In a pneumatic boring machine, this part closes the rear of the bed. It takes the thrust of the feed cylinder and holds the tails of two guide rods. Positions are from the middle of its lower edge.
- Bed walls in front of it, 286 mm over their outer faces, and a deck between 112 and 120 mm up. They become one permanent frame with it.
- Rod tails: 19.95 mm thick, 75 mm either side, 157 mm up, ending flush with the outside. Seats must line up with those 618 mm ahead. Up to 300 N on each.
- A 44 mm collar on each rod bears on the inner face.
- Cylinder mount on the inner face: M8 threads 49 mm either side, at 20.5 and 77.5 mm. Bolts enter from outside.
- Thrust: 780 N rearward, 49 mm up, ten times a minute.
- 300 units yearly.

Thrust from the cylinder bends the plate outward between the bed walls. Count only the 112 mm below the deck, as a beam 279 mm long: 780 × 279 / 4 = 54 N·m, and 54,000 / (112 × 15.88² / 6) gives about 12 MPa. The plate hardly flexes, so the cylinder stays in line.

It is S235, 15.88 mm thick, because it is welded to walls and deck. The laser cuts the outline, 286 × 184 mm, with no tooling to pay for.

The two 20 mm rod seats are bored only after welding, in line with those at the front; otherwise the weld's distortion would make the carriage bind. The four 9 mm holes for the cylinder mount are drilled from the same seats, which sets the cylinder midway between the rods.

Above the rod seats 17 mm of steel remains. The inner face stays flat for the collars and the cylinder mount.

The model, in FreeCAD:

```python
"""Rear plate."""

import FreeCAD as App
import Part
from FreeCAD import Vector

REAR = Vector(1, 0, 0)
BOTH = (-1, 1)
CLEAR = {4: 4.5, 5: 5.5, 6: 6.6, 8: 9, 10: 11, 14: 14.5}
BED_W = 286
END_H = 184
END_T = 15.88
ROD_Y = 75
ROD_H = 157
ROD_END_D = 20
FEED_H, FEED_BOLTS = 49, (98, 57)


def centred(width, middle=0):
    return middle - width / 2, middle + width / 2


def corners(length, width):
    return [(u, v) for u in centred(length) for v in centred(width)]


def drill(shape, places, way, d, depth):
    return shape.cut([Part.makeCylinder(d / 2, depth, Vector(*at), way) for at in places])


plate = Part.makeBox(END_T, BED_W, END_H, Vector(0, -BED_W / 2, 0))
plate = drill(plate, [(0, s * ROD_Y, ROD_H) for s in BOTH], REAR, ROD_END_D, END_T)
plate = drill(plate, [(0, y, FEED_H + z) for y, z in corners(*FEED_BOLTS)], REAR, CLEAR[8], END_T)

result = plate
Part.show(result)
```
